A ride's cage is bolted down through the rails of its floor frame by four M10 screws. The rails are steel box tube, 50.8 mm square with a 1.6 mm wall, and would cave in when the screws are tightened. Design the piece inside the rail that takes the clamping force.

Datum: the rail's underside, with the screw upright on the rail's centre line. The nut bears on the underside. The aluminium deck lies on the rail's top face, 50.8 mm higher. The holes in the rail will be cut to suit your piece.

A person who hangs on the cage pulls about 2 kN on the worst screw; we tighten to 15 kN so that the joint never opens. 24 a year.

The clamping force must pass straight from the deck to the nut without loading the rail's thin walls. A short tube round the screw does that. It is sawn to 50.8 mm, so both ends finish flush with the rail.

The tube is 15.9 mm outside with a 2.4 mm wall. Its bore of 11.1 mm passes an M10 screw with 1.1 mm to spare. Its section is 102 mm², so 15 kN gives 148 MPa, against 235 for S235.

Mild steel lets it be welded into the rail at both faces, which keeps it in place while the cage is off. It is painted with the frame.

The model, in build123d:

```python
"""Large crush sleeve."""

import math
from build123d import *

INCH = 25.4
SQUARE = (2 * INCH, 2 * INCH, 1.6)
CRUSH = {8: (0.5 * INCH, 1.6), 10: (0.625 * INCH, 2.4)}  # sleeves that keep the bolts from crushing the frame
UP = (Align.CENTER, Align.CENTER, Align.MIN)
Z = Vector(0, 0, 1)


def at(origin, z=Z, x=None):
    """A place: its origin, and where a piece's z and x point."""
    return Location(Plane(origin=Vector(origin), x_dir=x, z_dir=Vector(z)))


def section(stock):
    """Round tube (outside, wall) or box tube (wide, high, wall)."""
    with BuildSketch() as sketch:
        if len(stock) == 2:
            Circle(stock[0] / 2)
            Circle(stock[0] / 2 - stock[1], mode=Mode.SUBTRACT)
        else:
            w, h, wall = stock
            RectangleRounded(w, h, 2 * wall)
            RectangleRounded(w - 2 * wall, h - 2 * wall, wall, mode=Mode.SUBTRACT)
    return sketch.sketch


def turned(profile):
    """A round piece about z from its half section, given as (radius, z)."""
    with BuildPart() as piece:
        with BuildSketch(Plane.XZ):
            Polygon(*profile, align=None)
        revolve(axis=Axis.Z)
    return piece.part


stock = CRUSH[10]
start = 0
end = SQUARE[1]
start_mitre = 0
end_mitre = 0
holes = ()
copes = ()

with BuildPart() as tube:
    extrude(Plane.XY.offset(start - 2 * stock[0]) * section(stock), amount=end - start + 4 * stock[0])
    for z, mitre, keep in ((start, start_mitre, Keep.TOP), (end, end_mitre, Keep.BOTTOM)):
        split(bisect_by=Plane((0, 0, z), z_dir=(-math.sin(math.radians(mitre)), 0, math.cos(math.radians(mitre)))), keep=keep)
    for d, mouth, way, depth in holes:
        with Locations(at(mouth, way)):
            Cylinder(d / 2, depth, align=UP, mode=Mode.SUBTRACT)
    for d, centre, way, past in copes:
        with Locations(at(Vector(centre) - Vector(way) * past, way)):
            add(turned([(0, -0.3 * d), (d / 2, 0), (d / 2, past + 1.5 * d), (0, past + 1.5 * d)]), mode=Mode.SUBTRACT)  # the cutter, with its point

result = tube.part
```
